- A rigid conduit enters a transformer case through a sheet lip only 1.5 mm thick. This part backs the lip and takes the conduit's leverage. 400 a year.
- Datum: the lip's inner face (y = 0, positive inward), the top of a base rail (z = 0) and the rail's middle (x = 0, positive toward the case's middle). Sizes in mm.
- Conduit elbow: thread 33.4 across, at x 8, z 49.5. It reaches 20 in from the lip's outer face, and must also take a locknut, 44 across and 4 thick, and 8 of a bushing's thread.
- Rail: 58 wide, starting at y 2.
- A ledge, 12 wide, has its underside at z 73.5.
- A 3 mm gusset stands against the rail's side at x −29 to −32, and braces this part from behind.
- Load: 100 N at the conduit's end, 567 from the entry. Rail and ledge each take half the moment.
- Indoor air.

A pull of 100 N at 567 makes 57 N m, too much for a 1.5 lip alone. I put a flat plate of S235 behind it, which welds readily to rail, ledge and gusset. It is laser-cut, tumbled and powder-coated after welding.

Thickness does the work. At 6 mm the plate has (6 / 1.5)² = 16 times the lip's section modulus for the same width. The elbow's thread leaves 20 − 1.5 − 4 − 8 = 6.5, so a thicker standard plate would cost the bushing some of its grip.

The plate is 73.5 high, to fill the space from rail to ledge. At 84 wide it passes the rail by 13 on each side, which gives the gusset a face to brace.

The 34.5 hole lies 8 off the middle, in line with the elbow, and the locknut seats fully round it. Beside the hole 49.5 of width is left. Half the moment there gives 28,350 / (49.5 × 6² / 6) = 95 MPa, against a yield of 235.

The part in build123d (millimetres):

```python
"""Entry doubler. Takes the conduit's leverage off the lip; it stands on the middle of the rail, with the lip on y = 0"""

from build123d import *

SKIN = 1.5  # cover, panels and pan; also their inside bend radius
FLOOR_Z = 50  # underside of the pan
PANEL_Z = 146
LEDGE_T = 3
RAIL_X = 222
RAIL_H = 18
RAIL_TOP = FLOOR_Z + SKIN + RAIL_H
ENTRY_X, ENTRY_Z, ENTRY_HOLE = 214, 119, 34.5
DOUBLER_W, DOUBLER_T, DOUBLER_CORNER = 84, 6, 3  # behind the conduit's entry, from the rail up to the ledge
DOUBLER_H = PANEL_Z - LEDGE_T - RAIL_TOP

with BuildPart() as doubler:
    with BuildSketch(Plane.XZ):
        RectangleRounded(DOUBLER_W, DOUBLER_H, DOUBLER_CORNER, align=(Align.CENTER, Align.MIN))
        with Locations((RAIL_X - ENTRY_X, ENTRY_Z - RAIL_TOP)):
            Circle(ENTRY_HOLE / 2, mode=Mode.SUBTRACT)
    extrude(amount=-DOUBLER_T)

result = doubler.part
```
